- Closes the space under a small drone's nose, holds its downward camera and steadies the battery connector.
- Datum: x from the middle plane, y forward from the aircraft's centre, z up from the table it stands on.
- Frame underside: z 10.6, with pilots for 1.7 x 5 mm thread-forming screws at x ±10.9, y 25.5.
- Camera: holder 8 x 8 x 4 mm, its back against the frame, lens axis at x 0, y 36.6. The 6 mm barrel ends at z 2.75.
- Connector body: hangs from above, x ±4, y 21.7 to 26.2, down to z 3.85. Two blades, 4 mm apart and 2.6 high, run rearward at z 5.55. Each battery fitted pushes the body toward the nose.
- Battery front: y 20.2.
- Warm air comes down through a slot at y 30.2.
- Room: x ±17, y up to 42, but the frame's screws at x ±11.4, y 38, with 3.2 mm heads, must stay reachable.
- It may land on rough ground. One per aircraft, 100,000 yearly.

One moulded ABS tray does three jobs here, with 1.05 mm walls and every feature along the pull of the mould.

Its underside is at z 2.6, just below the lens and still clear of the table. The camera drops onto a round seat at z 6.55, between two ribs with 0.08 to 0.09 mm play a side. The frame shuts it in from above, so it needs no screws.

The connector stands in a pocket of ribs. Two of them lie 0.05 mm ahead of it and take the push of each battery, which would otherwise load its solder joints. A 6 mm notch in the rear wall, open at the rim, lets the blades through without a slide in the mould.

Two screws in 3.6 mm wells hold the cover, with 1 mm of plastic under their heads. Five slots under the frame's opening let warm air out. The front narrows to leave the frame's own two screws reachable.

The part in CadQuery (millimetres):

```python
"""Belly cover."""

import math
import cadquery as cq

SMALL_WALL = 1.05
DRAFT = 1
LOW = 10.6
SHELL_CLEAR = 1.9
SHELL_WELL = 3.6
SEAT = 1  # plastic under a screw's head
BELLY_SCREWS = [(-10.9, 25.5), (10.9, 25.5)]
HOLDER = 8
HOLDER_T = 4
LENS_D = 6
POWER_PITCH = 4
PLUG_W = 8
PLUG_L = 4.5
BELLY = ((14.5, 20.5), (14.5, 28.5), (7, 41.8))
BELLY_LOW, DOWN_Y, VENT_Y = 2.6, 36.6, 30.2
PLUG_Y = BELLY[0][1] + SMALL_WALL + 0.15


def lean(height, angle=DRAFT):
    return height * math.tan(math.radians(angle))


def both_sides(half):
    """An outline from its right half."""
    return [*half, *((-x, y) for x, y in reversed(half) if x)]


def post(at, d, z0, z1, angle=0.5):
    """A round post or core pin, d across at z0 and narrowing toward z1 by its draft."""
    height, foot, way = abs(z1 - z0), cq.Vector(*at, z0), cq.Vector(0, 0, z1 - z0)
    if angle:
        return cq.Solid.makeCone(d / 2, d / 2 - lean(height, angle), height, foot, way)
    return cq.Solid.makeCylinder(d / 2, height, foot, way)


def rib(at, width, length, z0, z1, angle=0.5):
    """A drafted block, width x length at z0 and narrowing toward z1."""
    return cq.Workplane("XY", origin=(*at, z0)).rect(width, length).extrude(z1 - z0, taper=angle)


BELLY_FLOOR = BELLY_LOW + SMALL_WALL


def belly_body(wall=0):
    plan = cq.Wire.makePolygon([cq.Vector(x, y, LOW) for x, y in both_sides(BELLY)], close=True)
    if wall:
        plan = plan.offset2D(-wall, "intersection")[0]
    corners = [v for v in plan.Vertices() if v.Center().y > BELLY[0][1] + 3]
    plan = plan.fillet2D(3 - wall, corners)
    return (
        cq.Workplane("XY", origin=(0, 0, LOW))
        .add(plan)
        .toPending()
        .extrude(BELLY_LOW + wall - LOW, taper=DRAFT)
        .faces("<Z")
        .edges("not <Y")
        .fillet(1.8 - wall)
    )


def make_belly_cover():
    cover = belly_body().cut(belly_body(SMALL_WALL))
    for at in BELLY_SCREWS:
        boss = post(at, SHELL_WELL + 2 * SMALL_WALL, LOW, BELLY_LOW, -0.6)
        cover = cover.union(belly_body(SMALL_WALL / 2).intersect(cq.Workplane(obj=boss)))
    for at in BELLY_SCREWS:
        cover = cover.cut(cq.Workplane(obj=post(at, SHELL_WELL, LOW - SEAT, BELLY_LOW, -0.6)))
        cover = cover.cut(cq.Workplane(obj=post(at, SHELL_CLEAR, LOW, BELLY_LOW, 0)))

    # seat and side ribs of the downward camera
    seat = post((0, DOWN_Y), LENS_D + 2.4, BELLY_FLOOR - 0.1, LOW - HOLDER_T - 0.05, DRAFT)
    cover = cover.union(cq.Workplane(obj=seat))
    for side in (-1, 1):
        cover = cover.union(rib((side * (HOLDER / 2 + 0.6), DOWN_Y - 1), 1.1, 3, BELLY_FLOOR - 0.1, LOW - 2))
    cover = cover.cut(cq.Workplane(obj=post((0, DOWN_Y), LENS_D + 0.25, LOW, BELLY_LOW, 0.5)))

    # pocket of the power plug, and the notch for its blades
    for side in (-1, 1):
        cover = cover.union(rib((side * (PLUG_W / 2 - 1), PLUG_Y + PLUG_L + 1.25), 1.2, 2.4, BELLY_FLOOR - 0.1, LOW - 2))
        cover = cover.union(rib((side * (PLUG_W / 2 + 0.6), PLUG_Y + 1), 1.1, 3, BELLY_FLOOR - 0.1, LOW - 2))
    cover = cover.cut(rib((0, BELLY[0][1] + 0.5), POWER_PITCH + 2, 2, BELLY_FLOOR + 0.3, LOW + 0.1, -DRAFT))

    vents = (
        cq.Workplane("XY", origin=(0, VENT_Y, BELLY_LOW))
        .rarray(2.4, 1, 5, 1)
        .slot2D(2.8, 1.1, 90)
        .extrude(SMALL_WALL)
    )
    return cover.cut(vents)


result = make_belly_cover()
```
